The head of a gear-shifting robot has a side plate that joins its main axle, two forearm pivots and a rear cross-piece.

Datum: the main axle's axis on the plate's inner face; positions are rearward and up.

- Main axle at (0, 0): a ball bearing 10 x 22 x 6 mm, flush with the inner face.
- Forearm axles, 10 mm, fixed at (0, 51) and (-36, 20). They pass through and are clamped from outside.
- A loose 10 mm stop rod at (0, 29). It enters the plate by 4.8 mm when centred, its ends have 0.4 mm chamfers, and a mirrored plate holds its other end. The plate must keep it from sliding out.
- The cross-piece bears on the inner face at 43 mm rearward, with two M4 threads 4.5 mm above and below the axle's height.
- Loads: about 0.4 kN at the bearing and 0.3 kN at each other bore.
- The head moves at up to 1.35 m/s, so keep it light. 30 a year.

Every joint lies in one plane, so a flat plate milled from 7075-T6 does the work. It is 8 mm thick: the bearing takes 6 mm, and the last 2 mm, bored to 17 mm, form a lip that stops the outer ring.

The outline follows the joints. It is 31 mm across at the bearing, which leaves 4.5 mm of wall, then 24 mm and 20 mm across at the forearm bores. Concave arcs between them remove metal that carries little load.

The forearm bores go right through at 10 H7, so the axles can be clamped from outside. The stop rod's bore is blind, 5.5 mm deep. Its floor keeps the rod in without a fastener. The rod can slide 0.7 mm either way, so at worst it enters by 4.1 mm; less the bore's lead-in and the rod's chamfer, 3.3 mm bear, and 0.3 kN on a 10 mm rod over 3.3 mm is only 9 MPa. Two clearance holes take the M4 screws of the cross-piece.

The part in CadQuery (millimetres):

```python
"""Left side plate of the head. X is rearward and Y up from the main axle; z = 0 is the inner face, and Z points outward."""

import math
import cadquery as cq

CLEAR = {3: 3.4, 4: 4.5, 5: 5.5, 6: 6.6, 8: 9.0}
LEAD_IN = 0.4
SEAT_PRESS = 0.02
AXLE_D = 10
LINK_T = 8
HEAD_BEARING = (10, 22, 6, 13.8)  # 6900
UPPER_PIVOT = (0, 51)
LOWER_PIVOT = (-36, 20)
STOP_R = 22
BRIDGE_FRONT = 36
BRIDGE_T = 14
BRIDGE_SCREW = 4.5


def polar(length, angle, start=(0, 0)):
    return (start[0] + length * math.cos(math.radians(angle)), start[1] + length * math.sin(math.radians(angle)))


def heading(a, b):
    return math.degrees(math.atan2(b[1] - a[1], b[0] - a[0]))


def belt(*circles):
    """What a belt encloses that runs anticlockwise round circles (x, y, radius); one of negative radius presses it inward."""
    normals = [heading(a, b) - math.degrees(math.acos((a[2] - b[2]) / math.dist(a[:2], b[:2]))) for a, b in zip(circles, circles[1:] + circles[:1])]
    arcs = []
    for (x, y, radius), arrive, leave in zip(circles, normals[-1:] + normals[:-1], normals):
        wrap = (leave - arrive) % 360 if radius > 0 else -((arrive - leave) % 360)
        arcs.append(tuple(polar(radius, arrive + wrap * part, (x, y)) for part in (0, 0.5, 1)))
    path = cq.Workplane("XY").moveTo(*arcs[-1][2])
    for start, middle, end in arcs:
        path = path.lineTo(*start).threePointArc(middle, end)
    return path.close()


bridge = BRIDGE_FRONT + BRIDGE_T / 2
part = belt((0, 0, 15.5), (23, -16, -9), (bridge, -2, 9), (bridge, 2, 9), (20, 19, -10), (*UPPER_PIVOT, 12), (-18, 30, -8), (*LOWER_PIVOT, 10), (-26, -2, -9)).extrude(LINK_T)

# Close bores with a lead-in at each open end: H7 for the axles and the stop rod, N7 for the bearing.
part = (
    part.pushPoints([(0, 0)]).circle((HEAD_BEARING[1] - SEAT_PRESS) / 2).cutBlind(HEAD_BEARING[2])
    .pushPoints([UPPER_PIVOT, LOWER_PIVOT]).circle(AXLE_D / 2).cutThruAll()
    .pushPoints([polar(STOP_R, -90, UPPER_PIVOT)]).circle(AXLE_D / 2).cutBlind(5.5)
)
part = part.faces("<Z or >Z").edges("%CIRCLE").filter(lambda e: e.IsClosed()).chamfer(LEAD_IN)

# Bearing shoulder and bridge screws
part = (
    part.pushPoints([(0, 0)]).circle(17 / 2).cutThruAll()
    .pushPoints([(bridge, k * BRIDGE_SCREW) for k in (-1, 1)]).circle(CLEAR[4] / 2).cutThruAll()
)

result = part
```
